Each robot must carry a permanent label with its type, mass, payload and serial number. It sits on the steel load plate, in a window of the 2 mm rubber mat on which racks are set down. The window is 60 x 91 mm with R3 corners.

From the window's centre, the steel has four 2 mm holes at ±25 and ±40.5, the larger figure along the 91 side. Grooved pins with round heads are driven into them. The heads are 3.6 in diameter and 1.3 high.

Neither label nor heads may stand above the mat, or a rack's frame will scrape them. Shoes, dust and cleaning agents must not wipe out the text. We need 1,000 a year.

The mat is 2.0 high and the pin heads take 1.3, so at most 0.7 is left for the label. I use 0.6 mm aluminium, which keeps the heads 0.1 below the mat's surface.

It is 57 x 88 mm, 1.5 smaller than the window on each side, so the mat can be laid a little out of place without lifting an edge. The corners are R2. The four holes are 2.2, which lets the pins pass freely and grip only in the steel. Each has 2.4 of metal to the edge.

Laser cutting suits a thin blank that needs no other machining. Tumbling takes off the burrs that would catch a cleaning cloth, and anodising gives a hard surface for the text.

The part in CadQuery (millimetres):

```python
"""Rating plate."""

import cadquery as cq

FRONT, REAR = -1, 1
LEFT, RIGHT = -1, 1
ENDS, SIDES = (FRONT, REAR), (LEFT, RIGHT)


def corners(dx, dy, centre=(0, 0)):
    return [(centre[0] + i * dx, centre[1] + j * dy) for i in ENDS for j in SIDES]


RATING_SIZE = (57, 88)
RATING_T = 0.6
RATING_RIVETS = corners(25, 40.5)
RIVET_D = 2

plate = (
    cq.Workplane("XY")
    .rect(*RATING_SIZE)
    .extrude(RATING_T)
    .edges("|Z")
    .fillet(2)
    .faces(">Z")
    .workplane(origin=(0, 0, RATING_T))
    .pushPoints(RATING_RIVETS)
    .hole(RIVET_D + 0.2)
)

result = plate
```
